Needed: 5,000 hubs a year that link a robot joint's motor shaft to its holding brake of up to 1.3 N m and turn the encoder's magnet ring. Measure from the rear face of the shaft's last bearing. The shaft's 14.48 mm tail runs from a shoulder at 0.8 mm to 11 mm, with two flats 0.3 mm deep, 90° apart, centred about 7 mm; a spring washer in front of the shoulder pushes back with up to 20 N. The fixed brake reaches to 14 mm with a 23 mm bore, and its disc, between 10.1 and 11.9 mm, has an 18.1 mm square hole. The ring, 17 mm bore, seats at 14.5 mm; from 15.9 mm on its magnet layer narrows the bore to 15 mm, and the hub must end short of that. A 10 × 15 × 4 mm bearing for a cable tube must sit at the rear, from 11.5 mm.

Everything here is short and thin, and a square drives the brake's disc, so the hub is C45 steel: turned from bar, with the square milled.

The front is left round, 22 mm across, which clears the brake by 0.5 mm and gives the M3 set screws 3.75 mm of wall. They sit at 5 mm, on the shaft's flats. At about 1.5 kN each they hold 2 × 1.5 kN × 0.15 × 7 mm = 3 N m by friction, over twice the brake's torque, and the flats stop any slip.

From 8.5 mm on the hub is an 18 mm square with its corners left at 22 mm, so the disc slides along it freely.

At the rear a 16.95 mm pilot centres the encoder ring for gluing. Inside it, a 14.99 mm seat takes the tube's bearing by a light press.

CAD program (FreeCAD, mm):

```python
"""Brake hub large. It slides to the shaft's shoulder, while a mandrel in the shaft's bore holds against the wave washer, and two set screws lock it. The brake goes on over it, and comes off once the encoder ring is warmed off; its square drives the disc.
z = 0 is the joint's seam, and z runs rearward; the rear face of the shaft's last bearing, from which the brief measures, lies at z = d.back = 93.25."""

import math
import FreeCAD as App
import Part
from FreeCAD import Vector

NECK_END = 14
GLUE = 0.05
CLAMP_DISC = 3
SHIM = 0.3
ROLLER_FRONT = NECK_END + SHIM
SEAL_RIM = 2
HUB_ROUND = 8.5
SET_SCREW_AT = 5
SET_SCREW = 4
SET_SCREW_ANGLES = (0, 90)
CUP_WEB, END_TURN, SUPPORT = 2, 3, 4
BRAKE = 14
WAVE_WASHER = 0.8
PILLAR = 18
SENSOR = 0.9
SENSOR_GAP = 0.4
RING_CARRIER = 1.4
RING_MAGNET = 0.8


class Drive:
    """One size of joint drive. Round sizes are diameters; the levels along the axis follow from the parts, front to back."""

    def __init__(self, roller, ball, tube_ball, friction_shim, nested, cup_length, stack):
        self.tube_ball = tube_ball
        self.roller_back = ROLLER_FRONT + roller[2]
        self.floor = NECK_END - nested if nested else self.roller_back + SHIM  # a nested flexspline reaches forward through the bearing
        self.disc_back = self.floor + CLAMP_DISC
        self.boss_front = self.disc_back + friction_shim
        self.gear_back = self.boss_front + cup_length
        self.web_front = self.gear_back + SEAL_RIM + 3.7  # clear of the gear screws' heads
        self.web_back = self.web_front + CUP_WEB
        self.stack_front = self.web_back + 1 + END_TURN
        self.stack_back = self.stack_front + stack
        self.support_front = self.stack_back + END_TURN + 0.8
        self.back = self.support_front + SUPPORT
        self.board_at = self.back + PILLAR
        self.ring_at = self.board_at - SENSOR - SENSOR_GAP - RING_MAGNET - RING_CARRIER
        self.hub_front, self.hub_back = self.back + WAVE_WASHER, self.ring_at + RING_CARRIER - 0.1
        self.tube_seat = self.hub_back - 0.3 - tube_ball[2]
        self.shaft = ball[0]
        self.hub_bore, self.square, self.ring_seat = self.shaft - 0.5, self.shaft + 3, self.shaft + 2


BIG_CORE = dict(roller=(50, 66, 8), ball=(15, 24, 5), tube_ball=(10, 15, 4), friction_shim=0.15)
LARGE = Drive(nested=0, cup_length=29, stack=19, **BIG_CORE)


def polar(d, angle, z=0):
    """The point at that angle on a circle of diameter d."""
    return Vector(d / 2 * math.cos(math.radians(angle)), d / 2 * math.sin(math.radians(angle)), z)


def broken(section):
    """A half section of (diameter, z) or (diameter, z, chamfer) corners, as points in the XZ plane with the chamfers cut."""
    corners, points = [Vector(c[0] / 2, 0, c[1]) for c in section], []
    for k, (corner, at) in enumerate(zip(section, corners)):
        sides = (corners[k - 1], corners[(k + 1) % len(corners)])
        points += [at + (side - at).normalize() * corner[2] for side in sides] if len(corner) > 2 else [at]
    return points


def turned(section):
    points = broken(section)
    face = Part.Face(Part.makePolygon(points + points[:1]))
    return face.revolve(Vector(0, 0, 0), Vector(0, 0, 1), 360)


def brake_hub_section(d):
    corners, pilot, seat = d.square + 4, d.ring_seat - GLUE, d.tube_ball[1] - 0.01
    return [(d.hub_bore, d.hub_front), (corners, d.hub_front, 0.3), (corners, d.ring_at, 1), (pilot, d.ring_at), (pilot, d.hub_back, 0.3), (seat, d.hub_back, 0.3), (seat, d.tube_seat), (d.hub_bore, d.tube_seat)]


def brake_hub_holes(d):
    return [Part.makeCylinder(3 / 2, SET_SCREW + 0.2, polar(d.square + 4, a, d.back + SET_SCREW_AT), polar(2, a + 180)) for a in SET_SCREW_ANGLES]


d = LARGE

hub = turned(brake_hub_section(d))
square_front = d.back + HUB_ROUND
around = Part.makeCylinder(d.square, BRAKE, Vector(0, 0, square_front))
around = around.cut(Part.makeBox(d.square, d.square, BRAKE, Vector(-d.square / 2, -d.square / 2, square_front)))
hub = hub.cut(around)
for hole in brake_hub_holes(d):
    hub = hub.cut(hole)

result = hub
Part.show(result)
```
